This is the flexible body of a robot's food suction cup. It seals on buns and bags, draws up under vacuum and springs back. Heights are from the underside of the steel collar above it.

- Collar: flat to 23.5 mm diameter, then rising 15 degrees to its rim. A ring ridge hangs 1.5 mm below it: bore 17 mm, tip 19 mm, foot 22 mm.
- Clamp: a 12 mm shank on the axis, with a 20 mm head whose upper face stops 3 mm down. It goes in through the lip. The joint must be airtight.
- Pull 25.5 N at 40 kPa vacuum; stroke at least 25 mm; tilt 15 degrees; domes down to 20 mm radius.
- Room: 48 mm across, 39 mm down.
- Food contact, -20 to +90 °C, daily chlorinated washing. Fragments must be visible and metal-detectable.
- 5,000 a year.

Stroke and room settle the folds. Four at 7.5 mm pitch make a body 38 mm high that closes to about 10 mm. Three would give only about 23 mm of stroke, and five would be 45.5 mm high.

At 40 kPa, 25.5 N needs a 28.5 mm circle, so the valleys are 29.4 mm outside. The upper three are thickened to 2 mm, against going oval; the lowest is 0.9 mm, so that the lip can follow a dome. The lower crests are 1 mm hinges.

The neck is a bead, 17 mm across, inside a groove 1.2 mm deep. The 1.5 mm ridge squeezes the 1.8 mm of rubber below it by a sixth, which seals and hooks the neck. Its 12.2 mm bore clears the shank.

Blue, iron-filled silicone suits the food, the heat and the detector. It is transfer moulded between side jaws and a one-piece core. The 25.4 mm valley bores stretch by half over the core's 38 mm crests, so the rings go no deeper.

The part in CadQuery (millimetres):

```python
"""Bellows. Flared lip, four folds and a conical shoulder, with the beaded neck hidden inside it.

Heights are upward from the lip's plane, which lies 38 mm below the collar's underside.
"""

import math
import cadquery as cq

LIP_D = 42.5
LIP_EDGE_R = 0.25
RUBBER_H = 38
FOLDS = 4
FOLD_PITCH = 7.5
FIRST_CREST_Z = 8.5
CREST_D = 40
CREST_R = 1.5
TOP_CREST_D = 41.3
TOP_CREST_Z = 31.2
VALLEY_D = 29.4
VALLEY_R = 0.5
TOP_FLAT_D = 23.5  # under the collar
TOP_EDGE_R = 2
VALLEY_BORE_D = (27.6, 25.4, 25.4, 25.4)  # from the lip up: the first stays thin to wrap round food
VALLEY_INNER_R = 1.4
CREST_BORE_D = 38  # the narrowest valleys stretch by half as they leave the mould's core
CREST_INNER_R = 0.5
VAULT_D = 25  # the hollow round the neck, in which the closed folds land under the collar
VAULT_H = 1.6  # from that hollow to the top of the rubber
VAULT_R = 1
NECK_H = 3
NECK_PLAY = 0.2  # on the diameter: the retainer goes through without stretching it
NECK_FACE_D = 19  # the ring that the retainer's head bears on
NECK_SQUEEZE = 0.3  # the ridge presses a sixth into the rubber under it, which seals the neck
NECK_R = 0.5  # on the neck's edges
RIDGE_BORE_D = 17  # the ridge under the collar centres the neck and hooks its bead
RIDGE_TIP_D = 19
RIDGE_FOOT_D = 22
RIDGE_H = 1.5
SCREW_D = 12  # M12 x 1
NECK_BORE_D = SCREW_D + NECK_PLAY
VALLEY_Z = [FIRST_CREST_Z + (i - 0.5) * FOLD_PITCH for i in range(FOLDS)]


def flank(a, b):
    """Ends of the straight that is tangent to two bends. A bend is (centre r, centre z, radius), negative if hollow."""
    (ra, za, radius_a), (rb, zb, radius_b) = a, b
    way = math.atan2(zb - za, rb - ra) - math.asin((radius_b - radius_a) / math.hypot(rb - ra, zb - za))
    return [(r + radius * math.sin(way), z - radius * math.cos(way)) for r, z, radius in (a, b)]


def bellows_bends():
    """The wall's bends, from the lip up the outside, round the neck and down the inside."""
    lip = (LIP_D / 2 - LIP_EDGE_R, LIP_EDGE_R, LIP_EDGE_R)
    crests = [(CREST_D, FIRST_CREST_Z + i * FOLD_PITCH) for i in range(FOLDS - 1)] + [(TOP_CREST_D, TOP_CREST_Z)]
    outside, inside = [], []
    for valley_z, bore_d, (crest_d, crest_z) in zip(VALLEY_Z, VALLEY_BORE_D, crests):
        outside += [(VALLEY_D / 2 + VALLEY_R, valley_z, -VALLEY_R), (crest_d / 2 - CREST_R, crest_z, CREST_R)]
        inside += [(bore_d / 2 + VALLEY_INNER_R, valley_z, VALLEY_INNER_R), (CREST_BORE_D / 2 - CREST_INNER_R, crest_z, -CREST_INNER_R)]
    top_z, bottom_z = RUBBER_H - NECK_R, RUBBER_H - NECK_H + NECK_R
    groove_z = RUBBER_H - RIDGE_H + NECK_SQUEEZE + NECK_R
    flank_blend = NECK_R * math.tan(math.atan2(RIDGE_H, (RIDGE_FOOT_D - RIDGE_TIP_D) / 2) / 2)
    groove_for_ridge = [
        (RIDGE_FOOT_D / 2 + flank_blend, top_z, NECK_R),
        (RIDGE_TIP_D / 2 + NECK_SQUEEZE - flank_blend, groove_z, -NECK_R),
        (RIDGE_BORE_D / 2 + NECK_R, groove_z, -NECK_R),
    ]
    bead = [
        (RIDGE_BORE_D / 2 - NECK_R, top_z, NECK_R),
        (NECK_BORE_D / 2 + NECK_R, top_z, NECK_R),
        (NECK_BORE_D / 2 + NECK_R, bottom_z, NECK_R),
        (NECK_FACE_D / 2, bottom_z, NECK_R),
    ]
    shoulder = (TOP_FLAT_D / 2, RUBBER_H - TOP_EDGE_R, TOP_EDGE_R)
    vault = (VAULT_D / 2, RUBBER_H - VAULT_H - VAULT_R, -VAULT_R)
    return [lip, *outside, shoulder, *groove_for_ridge, *bead, vault, *reversed(inside)]


bends = bellows_bends()
flanks = [flank(a, b) for a, b in zip(bends, bends[1:] + bends[:1])]
profile = cq.Workplane("XZ").moveTo(*flanks[0][0])
for (_, end), (next_start, _) in zip(flanks, flanks[1:] + flanks[:1]):
    profile = profile.lineTo(*end).tangentArcPoint(next_start, relative=False)
bellows = profile.close().revolve(360, (0, 0, 0), (0, 1, 0))

result = bellows
```
